At the closed end of a rebar bending machine, an upright stands at each of the two corners, 1,200 a year in all; on an uneven slab two diagonal uprights may carry the whole 345 kg machine and a 1,200 N bar, which is (3,384 + 1,200) / 2 = 2,300 N each. From the outer corner of its foot, it reaches the table's underside at 605 mm; at foot and top, rails 40 to 45 mm high run off both ways at right angles, flush with its outer faces and starting 45 mm from the corner, and an 8 mm axle plate stands under the foot in line with one face. Thin panels close both outer faces against rain and dust, each drawn on by M8 bolts 25 mm from the corner, 159 and 446 mm up, and nobody can reach behind the last panel to hold a nut.

Two flat outer faces at right angles are what the rails and panels need, and rolled equal angle has them as bought. I take 45 × 45 × 5 mm in S235, sawn to 605 mm and drilled; it fills the 45 mm up to the rails.

Strength doesn't set the section. Where both flanges are drilled, 425 − 2 × 9 × 5 = 335 mm² is left, so 2,300 N gives a mean of 7 MPa.

The open inside lets a nut be welded behind each hole, which a closed tube would not. The 9 mm holes pass M8 bolts and lie in the middle of the 40 mm inner faces. Nuts 14 mm across flats and 6.5 mm high then clear each other, although both faces are drilled at the same heights.

Both faces carry the same holes, 159 mm from either end. One leg therefore fits both corners, either way up, with no mirrored version.

The part in build123d (millimetres):

```python
"""Leg."""

from build123d import *

CLEAR = {4: 4.5, 6: 6.6, 8: 9, 10: 11, 12: 13.5}  # ISO 273
TABLE_T = 10
TABLE_TOP = 720
FRAME_BOTTOM, FRAME_TOP = 105, TABLE_TOP - TABLE_T
LEG = 45
ANGLE_T = 5
LEG_SCREW_INSET, LEG_SCREW_Z = 25, (264, 551)  # as far from either end of a leg


def angle_section(size, plane=Plane.XY):
    """Rolled equal angle with its heel at the origin, without the radii of root and toes"""
    with BuildSketch(plane) as section:
        Polygon((0, 0), (size, 0), (size, ANGLE_T), (ANGLE_T, ANGLE_T), (ANGLE_T, size), (0, size), align=None)
    return section.sketch


def drilled_leg(*faces):
    """With holes for a panel in each of these faces."""
    with BuildPart() as leg:
        extrude(angle_section(LEG), FRAME_TOP - FRAME_BOTTOM)
        with Locations(*faces), Locations(*[(LEG_SCREW_INSET, z - FRAME_BOTTOM) for z in LEG_SCREW_Z]):
            Hole(CLEAR[8] / 2)
    return leg.part


result = drilled_leg(Plane.XZ, Plane.YZ)
```
